A processor and radio module in a closed plastic robot gives off 0.8 W and needs help to shed it.

Datum: top of the circuit board, x across and y back from the board's centre, in mm.
- The module is 3.2 high. A soft thermal pad, 15 × 11 × 2, lies on it, centred at x 0, y 25.2, and should be squeezed by 20%.
- The module's antenna connector at x 6, y 35.1 must stay free for its plug.
- Two of the board's own ST2.9 screws, at x ±34, y 24, may hold the part; their heads are 5.5 across. No other holes are available.
- Plugs at x ±31 reach back to y 8.7. Between x ±25, the space from y 9 to 12 is free up to 25 above the board.
- The air inside is still. Aim for less than 30 K above it.
- Quantity: 20,000 a year.

The pad squeezed to 1.6 mm on a 3.2 mm module puts the contact face 4.8 mm above the board. A strip bent to a hat section bridges from one screw to the other at that height, and the screws set the squeeze without adjustment.

I stamp it from 0.8 mm aluminium 5052-H32, which bends to an inside radius of 0.8 mm and conducts well. The strip is 20 mm wide and 76 mm long over its feet. Unfolded it is about 84 mm, and its upper side gives 1,600 mm² outside the screw heads. I don't count the underside: the pad and the board cover part of it, and the air below the rest barely moves. In still air at 10 W/m²K, 0.8 W would make the strip alone 50 K warmer if the board took none of the heat, and miss the aim of 30 K by 20 K.

So I turn up a flange along the front edge of its raised middle, 50 mm long and 16 mm high. The flange's two faces add 1,600 mm², which brings the rise down to 25 K. Its bend begins at the strip's edge, so its ends need no relief cuts. It stands at y 9.4 to 10.2 and ends 20.8 mm above the board, within the free space.

The strip covers y 11 to 31: all of the pad, and none of the antenna connector. The legs stand 56 mm apart inside, which leaves the screw heads about 1.6 mm clear of the bends. Holes are 3.4 mm and the outer corners are rounded by 2 mm.

The part in CadQuery (millimetres):

```python
"""Heat spreader. Its origin is on top of the board, at x 0, y 21 from the board's centre."""

import cadquery as cq

CLEAR = 3.4
POST_X = 34
POST_BACK = 24
MODULE_H = 3.2
PAD_T, SPREADER_T, SPREADER_Y, SPREADER_W, SPREADER_BEND = 2, 0.8, 21, 20, 0.8
SPREADER_L, SPREADER_SPAN, SPREADER_RISE = 76, 56, MODULE_H + 0.8 * PAD_T
FLANGE_L, FLANGE_H = 50, 16  # its height is taken from the underside of the raised middle

rise, t = SPREADER_RISE, SPREADER_T
inner, outer = SPREADER_BEND, SPREADER_BEND + t
side = SPREADER_SPAN / 2

spreader = (
    cq.Workplane("XZ")
    .moveTo(0, rise)
    .lineTo(side - inner, rise)
    .tangentArcPoint((inner, -inner))
    .lineTo(side, outer)
    .tangentArcPoint((outer, -outer))
    .lineTo(SPREADER_L / 2, 0)
    .lineTo(SPREADER_L / 2, t)
    .lineTo(side + t + inner, t)
    .tangentArcPoint((-inner, inner))
    .lineTo(side + t, rise + t - outer)
    .tangentArcPoint((-outer, outer))
    .lineTo(0, rise + t)
    .close()
    .extrude(SPREADER_W / 2, both=True)
    .mirror("YZ", union=True)
    .edges("|Z").edges("<X or >X").fillet(2)
)
holes = (
    cq.Workplane("XY")
    .pushPoints([(x, POST_BACK - SPREADER_Y) for x in (-POST_X, POST_X)])
    .circle(CLEAR / 2)
    .extrude(t)
)

# the flange doubles the surface that sheds heat; its bend begins at the strip's front edge
back, top = -SPREADER_W / 2 - SPREADER_BEND, rise + FLANGE_H
flange = (
    cq.Workplane("YZ")
    .moveTo(0, rise)
    .lineTo(-SPREADER_W / 2, rise)
    .tangentArcPoint((-outer, outer))
    .lineTo(back - t, top)
    .lineTo(back, top)
    .lineTo(back, rise + t + inner)
    .tangentArcPoint((inner, -inner))
    .lineTo(0, rise + t)
    .close()
    .extrude(FLANGE_L / 2, both=True)
    .edges("|Y").edges(">Z").fillet(2)
)

result = spreader.cut(holes).union(flange)
```
